Design the insulating rotor that swings the knives of one switch pole through 60°. Four in line, 126 mm apart, turn together; 800 a year, all alike.

Sizes are from the axis and the pole's middle. The housing's bores, 54.4 mm wide, run from 57 to 63 mm on both sides. Buffers leave a radius of 30.6 mm between them.

Two live knife units lie across the axis, 39.2 mm wide. Each fills 0.7 to 54.3 mm from the middle, float included, and must centre itself on its blades. At 33 mm it has a notch 8.8 mm wide for an 8 mm glass-fibre pin.

An earthed steel dog drives the first rotor with 58 N m. It stands at 57.7 to 62.7 mm, with a hub of 13.44 mm radius and two 70° wings reaching 23.94 mm. It must turn 40° before it drives. On opening, its spring drives it for the last 7° of that with up to 49 N m, and it strikes the rotor.

12 kV impulse; arcs nearby.

Arcs, heat and 12 kV rule out metal and most thermoplastics. I use BMC, a glass-filled polyester, pressed in a mould with a slide for each journal.

The body is 60 mm across. A window right through it takes both knife units with 0.2 mm a side, and its length leaves them 0.3 mm of float along the axis, so they can settle on their blades. Of the 8 mm walls above and below, one is drilled 8.1 mm for the two pins that keep the units in.

One end has a pocket with two 110° wings. The dog's are 70°, which gives the 40° of free travel. The pocket's radii are 13.7 and 24.2 mm, 0.26 mm larger than the dog's. The draft takes 0.04 mm of that at the dog's inner end and leaves 0.22 mm. A running fit of 0.06 mm would leave only 0.02 mm there, which is closer than BMC can be pressed, and the dog might jam. The other end has a claw that fills the next rotor's pocket with 0.12 mm of play at the flanks, so the rest follow at once.

At 58 N m each wing takes 58,000 / (2 x 19) = 1.5 kN on 27 mm² of flat flank, or 56 MPa. That is the steady push. The dog's blow on opening, up to 49 x 0.122 = 6 J, is not in this sum and must be proved on the first mouldings. Between pocket and window about 3 mm of solid BMC separates the live studs from the drive.

CAD program (CadQuery, mm):

```python
"""Rotor. Two pairs of knives lie along x in its window and centre themselves on their blades; its claw drives the next pole's rotor.
The pocket's floor stays whole between the live studs and the drive."""

from math import cos, radians, sin, tan
import cadquery as cq

PLAY = 0.2
LEAST_DRAFT = 0.5
LEAN = tan(radians(LEAST_DRAFT))
POLE = 126
ROTOR_R, ROTOR_WALL, ROTOR_CHEEK, JOURNAL_R, ROTOR_HALF, HUB_X = 30, 8, 5, 27, 62.6, 57
CLAW_R, CLAW_ANGLE, CLAW_DEEP, CLAW_BLENDS, CLAW_PLAY = (13.5, 24), 110, 5.2, (3, 2), 0.12
CLAW_ROOM = 0.2  # added to the pocket's radii, so that the steel dog can't jam in the drafted moulding
KNIFE_W = 34
KNIFE_T = 8
KNIFE_FLOAT = 0.3
BLADE_X = 33
BLADE_T = 18
BITE = 0.4  # how far a blade lifts each knife off the spacer: the follow-up for wear
KNIFE_SPACER_L = BLADE_T - 2 * BITE
YOKE_T = 2.5
YOKE_HALF, YOKE_BACK = (KNIFE_W + PLAY) / 2 + YOKE_T, KNIFE_SPACER_L / 2 + KNIFE_T + YOKE_T
KNIFE_STUD_HEAD = (12, 1.5)
KNIFE_PIN_HOLE = 8.1
ROTOR_ROOM, ROTOR_FLAT = BLADE_X + YOKE_BACK + KNIFE_STUD_HEAD[1] + BITE + KNIFE_FLOAT, YOKE_HALF + PLAY + ROTOR_WALL


def polar(r, angle):
    return r * cos(radians(angle)), r * sin(radians(angle))


def about(half, middle=0):
    return middle - half, middle + half


def rectangles(points, size, radius):
    return cq.Sketch().push(points).rect(*size).reset().vertices().fillet(radius).reset()


ORIGIN = [(0, 0)]
BOTH = (-1, 1)
ROTOR_COLLAR, ROTOR_END = HUB_X - 0.3, POLE - ROTOR_HALF + CLAW_DEEP - 0.4


def claw(angle, play=0, room=0):
    """A hub with two wings along x, each so many degrees wide; room widens its radii and leaves the flanks."""
    hub, tip = [r + room for r in CLAW_R]
    half = angle / 2
    outline = (
        cq.Workplane("XY")
        .moveTo(*polar(tip, -half))
        .threePointArc((tip, 0), polar(tip, half))
        .lineTo(*polar(hub, half))
        .threePointArc((0, hub), polar(hub, 180 - half))
        .lineTo(*polar(tip, 180 - half))
        .threePointArc((-tip, 0), polar(tip, 180 + half))
        .lineTo(*polar(hub, 180 + half))
        .threePointArc((0, -hub), polar(hub, -half))
        .close()
        .val()
    )
    face = cq.Face.makeFromWires(outline)
    for r, blend in zip((hub, tip), CLAW_BLENDS):
        face = face.fillet2D(blend, [v for v in face.Vertices() if abs(v.Center().Length - r) < 1e-3])
    wire = face.outerWire()
    if play:
        wire = wire.offset2D(-play)[0]
    return cq.Sketch().face(wire)


drilled = True

flare = ROTOR_R * LEAN
body = cq.Workplane("XY").circle(ROTOR_R).extrude(ROTOR_COLLAR, both=True)
for s in BOTH:
    journal = (
        cq.Workplane(cq.Plane((0, 0, s * ROTOR_COLLAR), (1, 0, 0), (0, 0, s)))
        .circle(JOURNAL_R)
        .extrude(ROTOR_HALF - ROTOR_COLLAR, taper=LEAST_DRAFT)
    )
    side = cq.Plane((s * ROTOR_R, 0, 0), (0, 1, 0), (-s, 0, 0))
    window = (
        cq.Workplane(side)
        .placeSketch(rectangles(ORIGIN, (2 * (YOKE_HALF + PLAY + flare), 2 * (ROTOR_ROOM + flare)), 3))
        .extrude(ROTOR_R, taper=LEAST_DRAFT)
    )
    flats = (
        cq.Workplane(side)
        .placeSketch(
            rectangles(
                [(y, 0) for y in about(ROTOR_FLAT + ROTOR_WALL)],
                (2 * ROTOR_WALL, 2 * (ROTOR_COLLAR - ROTOR_CHEEK)),
                3,
            )
        )
        .extrude(ROTOR_R, taper=LEAST_DRAFT)
    )
    body = body.union(journal).cut(window).cut(flats)

body = body.union(
    cq.Workplane("XY", origin=(0, 0, ROTOR_HALF))
    .placeSketch(claw(CLAW_ANGLE, CLAW_PLAY))
    .extrude(ROTOR_END - ROTOR_HALF, taper=LEAST_DRAFT)
)
body = body.cut(
    cq.Workplane("XY", origin=(0, 0, -ROTOR_HALF))
    .placeSketch(claw(CLAW_ANGLE, room=CLAW_ROOM))
    .extrude(CLAW_DEEP, taper=LEAST_DRAFT)
)
if drilled:
    body = body.cut(
        cq.Workplane("XZ")
        .pushPoints([(0, z) for z in about(BLADE_X)])
        .circle(KNIFE_PIN_HOLE / 2)
        .extrude(ROTOR_R)
    )

result = body
```
